A toy robot is switched on and off by a press on its chest. This button passes the press to a self-locking switch on the circuit board behind. Heights are from the board's front face, along the switch's axis.

- Switch: body 7 mm square and 7.2 high. Its stem is 3.0 mm square, sides level and upright, and ends at 12.0. It moves in by 2.5 and locks 1.5 in. The button must stay on it.
- Chest opening: a hexagon with flats above and below, 16.9 mm across flats at height 14.5, closing outwards by 0.6° a side.
- Chest wall: inner face at 9.1, outer face at about 13. The button comes in from behind with the board.
- A finger must find it: when off, it stands 1 to 3 mm proud.
- A light box begins 14.3 mm above the axis.
- A pull of 70 N must not draw it out.
- 100,000 a year.

The button has to slide freely, grip a small stem and stay in the chest. I mould it in ABS as a hollow hexagonal cap, 16.5 mm across flats, with 0.2 mm of play a side and 1.3 mm walls. Its face lies at 15.0, about 2 mm proud.

Two ears, 7 mm wide, stand 1.5 mm out above and below, behind the chest wall. They leave 0.4 mm free, so the switch and not the wall sets the rest position. A 70 N pull puts 35 N on each: 35 × 0.9 / (7 × 1.3² / 6) = 16 MPa.

The socket is 3.2 mm square, with a crush rib in the middle of each side. The ribs leave 2.8 mm for the 3.0 mm stem, so moulding scatter doesn't loosen the grip, and they taper towards the mouth for an easy start. The socket covers only 2 mm of the stem. Its end is then at 10.0, and at full travel it still clears the switch body by 0.3 mm.

The model, in FreeCAD:

```python
"""Power button. The switch's axis is y, outwards, and z is up. The board's front face lies at y = 29.5, so a height in the brief is y - 29.5."""

import math
import FreeCAD as App
import Part
from FreeCAD import Vector

PIN_DRAFT = 0.6
PLAY = 0.2
FRONT = Vector(0, 1, 0)
POWER_AF = 16.5
POWER_Y = 44.5
MAIN_BOARD_Y = 29.5
PLUNGER_D = 3.5
LATCH_H = 12
LATCH_STEM = 3
BUTTON_SEAT_Y, BUTTON_WALL, BUTTON_FREE, BUTTON_GRIP = 38.6, 1.3, 0.4, 2
BUTTON_FLANGE_Y = BUTTON_SEAT_Y - BUTTON_FREE - BUTTON_WALL
CRUSH, CRUSH_RIB_D = 0.2, 0.9  # a pressed peg is this much larger than the circle inside the ribs of its hole


def tan(degrees):
    return math.tan(math.radians(degrees))


def ring(points, radius):
    """A closed wire through the points, each corner rounded by the radius."""
    stops = []
    for a, b, c in zip(points[-1:] + points, points, points[1:] + points[:1]):
        back, on = (a - b).normalize(), (c - b).normalize()
        half = back.getAngle(on) / 2
        run = radius / math.tan(half)
        rise = radius * (1 / math.sin(half) - 1)
        stops.append((b + back * run, b + (back + on).normalize() * rise, b + on * run))
    edges = []
    for stop, after in zip(stops, stops[1:] + stops[:1]):
        edges.append(Part.Arc(*stop).toShape())
        edges.append(Part.LineSegment(stop[2], after[0]).toShape())
    return Part.Wire(edges)


def hexagon(y, grow=0):
    """The button's outline at y, each side moved outward by grow. The size is true at y = 44."""
    grow -= (y - 44) * tan(PIN_DRAFT)
    radius = (POWER_AF / 2 + grow) / math.cos(math.radians(30))
    angles = [math.radians(60 * k) for k in range(6)]
    points = [Vector(radius * math.cos(a), y, radius * math.sin(a)) for a in angles]
    return ring(points, max(1 + grow, 0.3))


def post(d, low, high, draft=PIN_DRAFT, z=0):
    """A round prism along y, d across at its low end. With a negative draft it widens."""
    radius = d / 2
    return Part.makeCone(radius, radius - (high - low) * tan(draft), high - low, Vector(0, low, z), FRONT)


def socket(low, high):
    side = LATCH_STEM + PLAY
    hole = Part.makeBox(side, high - low, side, Vector(-side / 2, low, -side / 2))
    # the ribs are CRUSH_RIB_D across at the socket's inner end
    rib_d = CRUSH_RIB_D - 2 * (high - low) * tan(2)
    rib = post(rib_d, low, high, -2, (LATCH_STEM - CRUSH + CRUSH_RIB_D) / 2)
    return hole.cut([rib.rotated(Vector(0, 0, 0), FRONT, 90 * k) for k in range(4)])


def button():
    """A hollow cap with a flange behind the chest and a socket for the switch's stem."""
    end, flange, top = MAIN_BOARD_Y + LATCH_H, BUTTON_FLANGE_Y, POWER_Y
    cap = Part.makeLoft([hexagon(flange), hexagon(top)], True, True)
    cap = cap.makeFillet(0.6, [e for e in cap.Edges if e.CenterOfMass.y > top - 0.01])

    u, z = 3.5, POWER_AF / 2 + 1.6
    corners = [Vector(-u, flange, -z), Vector(u, flange, -z), Vector(u, flange, z), Vector(-u, flange, z)]
    ears = Part.Face(ring(corners, 1)).extrude(FRONT * BUTTON_WALL)
    cap = cap.fuse(ears).removeSplitter()

    hollow = Part.makeLoft([hexagon(flange - 1, -BUTTON_WALL), hexagon(top - BUTTON_WALL, -BUTTON_WALL)], True, True)
    cap = cap.cut(hollow)
    cap = cap.fuse(post(PLUNGER_D + 2.8, end - BUTTON_GRIP, top - 0.5, -PIN_DRAFT)).removeSplitter()
    cap = cap.cut(socket(end - BUTTON_GRIP - 0.5, end))
    cap = cap.cut(post(2.2, end - 1, top - BUTTON_WALL))
    return cap.removeSplitter()


result = button()
Part.show(result)
```
